The tail boom of a model airplane plugs into the foam body from behind, and its front end needs a seat that centres it and holds the electrical socket it plugs into; 5,000 a year. Taking the boom's axis and the front face of a 1.2 mm wide slot in the body as datum, the slot is 48.4 mm wide and 38.4 mm high with its middle 1 mm above the axis, and the 15 mm boom ends 8 mm ahead of that face, its depth being set elsewhere. The socket, 12 mm across and 9 mm long with a flat 5.2 mm below its centre, faces the boom's end and is pushed in from behind; tail loads press the boom sideways with 25 N, the owner pushes it in blind, and cooling air has to pass.

Since the owner can't see the boom's end, the seat starts with a funnel: 19.1 mm wide at the mouth and 4 mm deep, narrowing to a 15.1 mm bore. The bore guides the boom's last 5 mm or so and ends 0.8 mm ahead of the boom, so the boom never stops against it.

Next comes the socket's pocket, with a flat that keeps the pins the right way up, and a lip with a 9.5 mm hole. The lip takes the push of plugging in and lets the leads out. The socket is glued into its pocket, so that it stays there when the boom is pulled out.

I mould it in PA6, which is tough and slides well on carbon. The walls are about 1.4 mm, ample for 25 N. Foam would dent under a 15 mm tube, so a flange of 48 x 38 x 1.2 mm spreads the load and is glued into the body's slot. Two openings of 20 x 7 mm in it let the air through. Funnel and bores are all formed by one core, drawn out aft.

CAD program (build123d, mm):

```python
"""Boom seat. Its origin is on the boom's axis, at the front face of the body's slot; Z points aft and Y down."""

import math
from build123d import *

DRAFT = 1
BORE_DRAFT = 0.6
BOOM_D = 15
BOOM_Y = (340, 612)
SEAT_Y, SEAT_FLANGE, SEAT_FUNNEL = 348, (48, 38, 1.2), (2, 4)  # the funnel's flare and depth
SEAT_FLOOR = BOOM_Y[0] - 0.8  # clear of the boom's end, so that the boom never stops against it
TAIL_PLUG_D = 12
TAIL_SOCKET_DEPTH = 9
TAIL_SOCKET_FLAT = 5.2


def tan(degrees):
    return math.tan(math.radians(degrees))


def pin(start, way, diameter, length, draft=0):
    """A round pin from a point; with draft it narrows as it goes."""
    plane = Plane(start, z_dir=way)
    if not draft:
        return Solid.make_cylinder(diameter / 2, length, plane)
    return Solid.make_cone(diameter / 2, diameter / 2 - length * tan(draft), length, plane)


def tail_socket_outline(play):
    """Round, with a flat that clocks it."""
    with BuildSketch() as outline:
        Circle((TAIL_PLUG_D + play) / 2)
        with Locations((0, TAIL_SOCKET_FLAT + play / 2)):
            Rectangle(TAIL_PLUG_D, 2, align=(Align.CENTER, Align.MIN), mode=Mode.SUBTRACT)
    return outline.sketch


def seat_bores():
    """Funnel, bore for the boom, pocket for the socket, and the hole in the lip that the socket is pushed against."""
    (flare, depth), mouth, floor, radius = SEAT_FUNNEL, SEAT_FLANGE[2], SEAT_FLOOR - SEAT_Y, (BOOM_D + 0.1) / 2
    with BuildPart() as part:
        with BuildSketch(Plane.XZ):
            Polygon((0, mouth), (radius + flare, mouth), (radius + 0.1, mouth - depth), (radius, floor), (0, floor), align=None)
        revolve(axis=Axis.Z)
        extrude(Pos(0, 0, floor - TAIL_SOCKET_DEPTH) * tail_socket_outline(0.05), amount=TAIL_SOCKET_DEPTH, taper=-BORE_DRAFT)
        add(pin((0, 0, floor - TAIL_SOCKET_DEPTH), (0, 0, -1), TAIL_PLUG_D - 2.5, 1.2, DRAFT))
    return part.part


(width, height, thick), (flare, depth) = SEAT_FLANGE, SEAT_FUNNEL
floor, outer, end = SEAT_FLOOR - SEAT_Y, BOOM_D / 2 + 1.4, SEAT_FLOOR - SEAT_Y - TAIL_SOCKET_DEPTH - 1.2
with BuildPart() as part:
    with BuildSketch():
        with Locations((0, -1)):
            RectangleRounded(width, height, 9)
        with Locations((-15.5, 0), (15.5, 0)):  # air holes
            SlotOverall(20, 7, rotation=90, mode=Mode.SUBTRACT)
    extrude(amount=thick)
    with BuildSketch(Plane.XZ):
        Polygon((0, 0), (outer + flare - 0.4, 0), (outer + 0.1, thick - depth - 0.3), (outer, floor - 1.2), (TAIL_PLUG_D / 2 + 1.4, floor - 1.2),
                (TAIL_PLUG_D / 2 + 1.25, end), (0, end), align=None)
    revolve(axis=Axis.Z)
    add(seat_bores(), mode=Mode.SUBTRACT)

result = part.part
```
